A user's wires and hoses run through the middle of a robot joint and need a lining that turns with the output at 30 rpm and leaves them at least 16 mm. Measured back from its front end, it is held in a 20 mm hole, 18 mm deep, that ends in a shoulder; it then passes through a motor shaft of 21 mm bore that spins the other way at 3,000 rpm and carries a 20 mm lip seal at 30.5 to 34.5 mm, and through a fixed 20 mm seal at 129.5 to 133.5 mm, just before the joint's rear face at 134.5 mm. We make 300 joints a year.

The lining has to be thin, smooth and hard: the faster lip rubs on it at about 3.2 m/s. I use drawn 304 tube with an 18 mm bore. Ground to 19.96 mm outside, it leaves about 0.5 mm to the spinning shaft all round, and 0.04 mm in the output's hole for the adhesive that holds it. Hard chrome protects the surface from the lips.

It is 134 mm long, so it passes right through the rear seal and still ends 0.5 mm inside the joint.

The two ends differ. The front has a 0.5 mm chamfer to enter its hole. The rear is tapered at 15° outside, so that it slips under the seal's lip when the cover goes on, and its mouth is rounded by 0.4 mm inside, where the user's wires bend over it.

The model, in build123d:

```python
"""Sleeve. It stands on its rear end, at z = 0, with its front end up at z = 134.
The heights Z_ below are measured from the joint's rear face, 0.5 behind the sleeve."""

from build123d import *

BOND = 0.04
LEAD = 0.5
BORE, SLEEVE_D, Z_SLEEVE, Z_SLEEVE_TOP = 18, 20, 0.5, 134.5
MOUTH_R, SLEEVE_TAPER = 0.4, (0.6, 1.1)  # the rear end: rounded for the user's wires, and 15 degrees outside for the seals' lips
SLEEVE = [
    (BORE, Z_SLEEVE, -MOUTH_R), (SLEEVE_D - BOND - SLEEVE_TAPER[0], Z_SLEEVE), (SLEEVE_D - BOND, Z_SLEEVE + SLEEVE_TAPER[1]),
    (SLEEVE_D - BOND, Z_SLEEVE_TOP, LEAD), (BORE, Z_SLEEVE_TOP)]


def base(corners):
    """The height of a section's lowest face, which is the piece's origin."""
    return min(corner[1] for corner in corners)


def half_section(corners):
    """The sketch that a round piece is revolved from."""
    points = [(corner[0] / 2, corner[1] - base(corners)) for corner in corners]
    with BuildSketch(Plane.XZ) as sketch:
        with BuildLine():
            Polyline(*points, close=True)
        make_face()
        for point, corner in zip(points, corners):
            if len(corner) == 3:
                vertex = sketch.vertices().sort_by_distance((*point, 0))[0]
                if corner[2] > 0:
                    chamfer(vertex, corner[2])
                else:
                    fillet(vertex, -corner[2])
    return sketch.sketch


with BuildPart() as sleeve:
    revolve(half_section(SLEEVE), Axis.Z)

result = sleeve.part
```
